Inside a robot's calf a motor's crank moves the foot through a long link. You design the link's middle piece; the rod ends at both ends are bought.

Measured from the upper ball's centre, the lower ball's centre is at 270 mm. Each rod end has a male M6 thread that begins 15 mm from its ball and ends at 36 mm, and an M6 lock nut 3 mm high. The distance must be adjustable by a few millimetres when the foot is set level, and then stay locked.

The load is 2.4 kN, push and pull, reversing at each step. The link swings close to the calf's frame, so keep it within 12 mm across. Indoors. We build 300 a year.

Buckling decides the section, and setting the length decides its shape. I use hexagon bar, 8 mm across flats, so a spanner can hold the rod while the lock nuts are tightened. A round bar would need flats milled on it.

- The bar is 218 mm long. That leaves 26 mm from each ball's centre for the eye, its neck and the lock nut.
- Buckling over 270 mm: π² × 206,000 × 246 / 270² = 6.9 kN, nearly three times the load.
- Each end is tapped M6, 12 mm deep. The rod end's thread goes in 10 mm, so it can be turned in 2 mm further, or out by 4 mm with 6 mm, one diameter, still engaged.
- Round the thread 27 mm² of steel remain: 2,400 / 27 = 89 MPa.

The bar is 42CrMo4, sawn to length, drilled and tapped.

The part in CadQuery (millimetres):

```python
"""Upper push rod. Hexagon bar, which a spanner holds while the two lock nuts are tightened."""

import math

import cadquery as cq

PITCH = {2: 0.4, 2.5: 0.45, 3: 0.5, 4: 0.7, 5: 0.8, 6: 1.0, 8: 1.25}  # ISO 261 coarse
ROD_END = 26
ROD_THREAD = 10
PUSH_ROD_D = 8
PUSH_RODS = {"upper": 270, "lower": 200, "waist": 88}  # between the balls


def tapped(body, face, m, depth):
    """Blind thread, drilled three pitches deeper than it is tapped."""
    body = body.faces(face).workplane().hole(m, depth)
    return body.faces(face).workplane().hole(m - PITCH[m], depth + 3 * PITCH[m])


centres = PUSH_RODS["upper"]

rod = (
    cq.Workplane("XY")
    .workplane(offset=ROD_END)
    .polygon(6, PUSH_ROD_D / math.cos(math.pi / 6))
    .extrude(centres - 2 * ROD_END)
)
for end in ("<Z", ">Z"):
    rod = tapped(rod, end, 6, ROD_THREAD + 2)

result = rod
```
